This plate carries a vacuum gauge's gear movement, dial and contact group on the brass socket. Coordinates are from the pinion's axis, seen from the front.

- Socket: flat face 12.3 mm wide, from y = -45 to -20.5, with M4 threads at (0, -33) and (0, -24.5).
- Rear pivots, of steel: pinion 1.16 mm at (0, 0), sector arbor 1.96 mm at (22.9, -14.3). The axes must stay parallel and 27 mm apart.
- Pillars with 2.5 mm tails at (-8.6, 0) and (24, -5).
- M2 dial posts at (±9, -26.5) and M3 standoffs at (±18.5, -26.5), screwed from behind.
- An M3 earth screw and a cable tie, placed as you like.

The sensing tube lies 1 mm behind the socket's face. Its moving tip passes through your plate's plane beyond x = 28.5, from y = 3 to 10. A clumsy push on the contact group gives 3 N rearward, 42 mm above the standoffs. Unheated room; 20,000 a year.

Everything that must line up with the pinion is fixed to this one plate, so one set of holes settles all positions. It is blanked from 1.5 mm brass, flat throughout, which clears the tube behind it. Brass is also a good bearing for steel pivots, so no bushes are needed.

The two bearing holes, 1.2 and 2 mm, leave 0.04 mm of play. They are drilled and reamed after blanking, because punched holes are too rough for pivots. The other holes are punched.

The outline follows its tasks: a 12 mm foot on the socket, arms to the standoffs, and a field for the gears that stops at x = 28, short of the tube's tip. Two slots hold the cable tie.

The left arm is the weak place. The push twists it with 3 × 42 / 2 = 63 N mm. Beside the dial post's hole two strips of 3.45 x 1.5 mm remain, each with 31.5 / (0.25 × 3.45 × 1.5²) = 16 MPa, well within what brass bears.

The part in FreeCAD (millimetres):

```python
"""Holder."""

import FreeCAD as App
import Part
from FreeCAD import Vector

SOCKET_SCREWS = [(0, -33), (0, -24.5)]
SOCKET_HOLE = 4.1
MODULE = 0.3
PINION_TEETH = 15
SECTOR_TEETH = 165
HOLDER_T = 1.5
ARBOR_ANGLE = -32
ARBOR = App.Rotation(Vector(0, 0, 1), ARBOR_ANGLE).multVec(Vector(MODULE * (PINION_TEETH + SECTOR_TEETH) / 2, 0, 0))
PIVOT_D = 2
PINION_PIVOT = 1.2
ANCHOR_R = 6.6
PILLAR_D = 4
PILLARS = [(-ANCHOR_R - PILLAR_D / 2, 0), (24, -5)]
EARTH, TIE = (6, 12), (13, -18)  # earth screw and cable tie on the holder
DIAL_SCREWS = [(-9, -26.5), (9, -26.5)]  # under the contact group
FEET = [(-18.5, -26.5), (18.5, -26.5)]


def rounded(points, r, height):
    outline = Part.makePolygon([Vector(x, y, 0) for x, y in points + points[:1]])
    plate = Part.Face(outline).extrude(Vector(0, 0, height))
    corners = [e for e in plate.Edges if e.BoundBox.ZLength > height / 2]
    return plate.makeFillet(r, corners)


def slot(x, y, length, width, height):
    """A slot along Y, centred on x, y."""
    r = width / 2
    h = length / 2 - r
    a, b = Vector(x + r, y - h, 0), Vector(x + r, y + h, 0)
    c, d = Vector(x - r, y + h, 0), Vector(x - r, y - h, 0)
    outline = Part.Wire([
        Part.LineSegment(a, b).toShape(),
        Part.Arc(b, Vector(x, y + h + r, 0), c).toShape(),
        Part.LineSegment(c, d).toShape(),
        Part.Arc(d, Vector(x, y - h - r, 0), a).toShape(),
    ])
    return Part.Face(outline).extrude(Vector(0, 0, height))


drilled = True

# the movement's rear plate, with two arms for the dial
holder = rounded([(-6, -38), (6, -38), (9, -31), (24, -31), (28, -18), (28, -1), (10, 17), (1, 17), (-13, 3), (-13, -4),
                  (-6, -9), (-6, -22), (-24, -22), (-24, -31), (-9, -31)], 2.5, HOLDER_T)
cuts = [slot(TIE[0] + dx, TIE[1], 3.6, 1.8, HOLDER_T) for dx in (-2.5, 2.5)]
punched = [(SOCKET_SCREWS, SOCKET_HOLE), ([*FEET, EARTH], 3.1), (PILLARS, 2.6), (DIAL_SCREWS, 2.1)]
for places, d in punched + [([(0, 0)], PINION_PIVOT), ([(ARBOR.x, ARBOR.y)], PIVOT_D)] * drilled:
    for x, y in places:
        cuts.append(Part.makeCylinder(d / 2, HOLDER_T + 2, Vector(x, y, -1)))
holder = holder.cut(cuts)

result = holder
Part.show(result)
```
